- Right side plate of a toy digger's claw. It joins the claw's core to the fingers and to a toothed edge.
- Datum: the claw's middle plane and the corner pin; x along the jaw, y toward its back.
- Core: outer face 7.5 mm from the middle, with pins at x 0 and x 25.
- Toothed bar: a plug at x 32.5 that starts 7.5 mm from the middle and is 4.6 mm long.
- Finger plate: inner face 5.0 mm from the middle, one pin at (0, -23).
- The left jaw takes up the other side of the middle plane.
- All plugs are hexagons for 4.2 mm holes. The loose pins have 5.0 mm collars, 1.2 mm deep.
- Other models need a long pin hole at x 14.7, out to 22.5 mm from the middle.
- Load: 3 N at the fingertips, 40 mm from the finger pin.
- 100,000 a year, pressed together by children.

The jaw is pinned to a wide core but has to meet the finger plate close to the middle. So it is an L-shaped plate whose short arm steps 7.5 mm inward. Arm and body are both 5 mm thick. The arm then fills the space from the middle plane out to the finger plate, back to back with the left jaw.

Injection-moulded ABS makes the step in one piece, with the parting line following the cranked face. The load is light: 3 N x 40 mm = 120 N mm, or about 5 MPa where the 7.4 mm wide arm slopes inward. Rims of 1.1 mm round open pockets carry it, with ribs where the arm turns the corner.

Two pins 25 mm apart hold the jaw to the core, so it can't turn there. The 4.2 mm holes have seats where a collar enters.

For other models a round boss stands 10 mm out of the outer face, drafted and bored right through. A short stud faces inward.

The part in FreeCAD (millimetres):

```python
"""Jaw right. It is built as the left jaw and mirrored at the end.

x and y are the brief's. z = 0 is the face that lies on the core, 7.5 mm from the claw's middle plane.
In the finished part outward is -z, and the middle plane lies at z = 7.5.
"""

import math
import FreeCAD as App
import Part
from FreeCAD import Vector

DRAFT = 1
THICK = 5
WIDE = 7.2
RIM, FLOOR, RIB, BOSS, LEAST_CELL = 1.1, 1.4, 1, 7, 2.5
HOLE, SEAT, SEAT_DEPTH = 4.2, 5.2, 1.2
LEAD = 0.3
LEAST_DRAFT = 0.6
PEG_DIMPLE = 1.2
JAW_BOSS = 14.7
JAW_BOSS_HIGH = 15
JAW_PIN = 25
JAW_TIP = 32.5
JAW_ARM = 23
JAW_OUTLINE = [(-3.7, -26.7, 3.6), (3.7, -26.7, 3.6), (3.7, -5.6), (5.7, -3.7), (36.2, -3.7, 3.6), (36.2, 3, 3), (25, 5.2), (15.2, 9, 3), (7.3, 9.2, 3), (-3.7, 2.4, 3)]
JAW_CRANK, JAW_STUD = (-14, -6.5, -1.5 * THICK), (15, 6.8)
UP = Vector(0, 0, 1)


def shape(corners, z, inset=0):
    """A counterclockwise polygon at height z, moved inward by inset; a corner with a third number is rounded by that radius."""
    points = [Vector(corner[0], corner[1], z) for corner in corners]
    turns = []
    for i, corner in enumerate(corners):
        before = (points[i] - points[i - 1]).normalize()
        after = (points[(i + 1) % len(points)] - points[i]).normalize()
        miter = UP.cross(before + after) * (1 / (1 + before.dot(after)))
        tip = points[i] + miter * inset
        if len(corner) == 3:
            radius = corner[2] - inset
            centre = tip + miter * radius
            middle = centre - miter * (radius / miter.Length)
            turns.append((centre - UP.cross(before) * radius, middle, centre - UP.cross(after) * radius))
        else:
            turns.append((tip,))
    edges = []
    for i, turn in enumerate(turns):
        edges.append(Part.LineSegment(turns[i - 1][-1], turn[0]).toShape())
        if len(turn) == 3:
            edges.append(Part.Arc(*turn).toShape())
    return Part.Wire(edges)


def bar(a, b, width):
    """The corners of a straight strip from a to b."""
    length = math.dist(a, b)
    x, y = (a[1] - b[1]) / length * width / 2, (b[0] - a[0]) / length * width / 2
    return [(a[0] - x, a[1] - y), (b[0] - x, b[1] - y), (b[0] + x, b[1] + y), (a[0] + x, a[1] + y)]


def drafted(corners, start, end, angle=DRAFT, inset=0):
    """The outline extruded from z = start down to z = end, narrowing by the draft as it goes."""
    narrowing = abs(end - start) * math.tan(math.radians(angle))
    return Part.makeLoft([shape(corners, end, inset + narrowing), shape(corners, start, inset)], True, True)


def drafted_disc(at, diameter, start, end, angle=DRAFT):
    """A disc extruded from z = start to z = end, narrowing by the draft as it goes."""
    radius = diameter / 2
    narrowing = abs(end - start) * math.tan(math.radians(angle))
    (low, low_radius), (high, high_radius) = sorted([(start, radius), (end, radius - narrowing)])
    disc = Part.makeCone(low_radius, high_radius, high - low, Vector(at[0], at[1], low))
    # the seam goes to -y, where no pocket meets a boss
    disc.rotate(Vector(at[0], at[1], 0), UP, -90)
    return disc


def turned(profile):
    """A solid of revolution about z from (along the axis, radius) corners."""
    points = [Vector(radius, 0, along) for along, radius in profile]
    return Part.Face(Part.makePolygon(points + points[:1])).revolve(Vector(0, 0, 0), UP, 360)


def side_profile(corners, half):
    """An outline in the upright YZ plane, extruded to both sides."""
    points = [Vector(-half, y, z) for y, z in corners]
    return Part.Face(Part.makePolygon(points + points[:1])).extrude(Vector(2 * half, 0, 0))


def pin_holes(points, base=0, thick=THICK, under=True, over=True):
    """Pin holes: a straight land, and toward each face either a seat for the pin's collar or barb or a slight flare."""
    top = base + thick
    land = (max(base + SEAT_DEPTH, top - THICK + SEAT_DEPTH), top - SEAT_DEPTH)
    ends = []
    for seated, start, face in ((under, land[0], base), (over, land[1], top)):
        radius = (SEAT if seated else HOLE) / 2
        flare = radius + abs(face - start) * math.tan(math.radians(DRAFT if seated else 0.7))
        end = [(start, HOLE / 2)]
        if seated:
            end.append((start, radius))
        ends.append(end + [(face, flare), (face, 0)])
    hole = turned(ends[0][::-1] + ends[1])
    return [hole.translated(Vector(x, y, 0)) for x, y in points]


def peg(length, diameter):
    """A straight peg along z with a lead-in at its tip."""
    return turned([(0, 0), (0, diameter / 2), (length - LEAD, diameter / 2), (length, diameter / 2 - LEAD), (length, 0)])


def crank_line(crank, level):
    """A cranked link's face seen from its edge: (along, z). crank: (from, to, rise); the end away from the origin is the raised one."""
    start, end, rise = crank
    return [(-120, level + rise), (start, level + rise), (end, level), (120, level)]


def height(solid):
    """The height from the lowest corner to the highest."""
    levels = [vertex.Z for vertex in solid.Vertexes]
    return max(levels) - min(levels)


def ribbed(outline, bosses, ribs, crank):
    """A cranked link with a rim, hole bosses and ribs round pockets that open at the top."""
    rise, angle = crank[2], 0.6
    top, bottom = THICK + max(rise, 0), min(rise, 0)
    cells = drafted(outline, top, bottom + FLOOR, angle, RIM)
    for at in bosses:
        cells = cells.cut(drafted_disc(at, BOSS, top, bottom, -angle))
    for a, b in ribs:
        cells = cells.cut(drafted(bar(a, b, RIB), top, bottom, -angle))
    for i, a in enumerate(bosses):
        for b in bosses[i + 1:]:
            if math.dist(a, b) < BOSS + 1.5:
                cells = cells.cut(drafted(bar(a, b, 2.4), top, bottom, -angle))
    cells = cells.common(side_profile(crank_line(crank, FLOOR) + crank_line(crank, 30)[::-1], 100))
    pockets = [cell for cell in cells.Solids if cell.Volume > LEAST_CELL * height(cell)]

    link = drafted(outline, top, bottom, angle)
    link = link.common(side_profile(crank_line(crank, 0) + crank_line(crank, THICK)[::-1], 100))
    for pocket in pockets:
        link = link.cut(pocket)
    return link


def make_jaw_left():
    holes, arm, boss = [(0, 0), (JAW_PIN, 0)], (0, -JAW_ARM), (JAW_BOSS, 0)
    ribs = [[(0, 0), arm], [(-4, JAW_CRANK[1] - 0.7), (4, JAW_CRANK[1] - 0.7)], [(0, 0), (4.5, -4.5)]]
    jaw = ribbed(JAW_OUTLINE, [arm, (0, 0), boss, holes[1], (JAW_TIP, 0)], ribs, JAW_CRANK)
    jaw = jaw.fuse(drafted_disc(boss, WIDE - 0.2, THICK, JAW_BOSS_HIGH, LEAST_DRAFT))
    stud = peg(3, 3.2)
    stud.Placement = App.Placement(Vector(*JAW_STUD, 0), App.Rotation(Vector(1, 0, 0), 180))
    jaw = jaw.fuse(stud).removeSplitter()

    cutters = [Part.makeCylinder(PEG_DIMPLE / 2, THICK + 2, Vector(*JAW_STUD, -2))]
    cutters += pin_holes(holes)
    cutters += pin_holes([arm], JAW_CRANK[2], under=False)
    cutters += pin_holes([(JAW_TIP, 0)], under=False)
    cutters += pin_holes([boss], 0, JAW_BOSS_HIGH, under=False, over=False)
    for cutter in cutters:
        jaw = jaw.cut(cutter)
    return jaw.removeSplitter()


piece = make_jaw_left()

result = piece.mirror(Vector(0, 0, 0), UP)
Part.show(result)
```
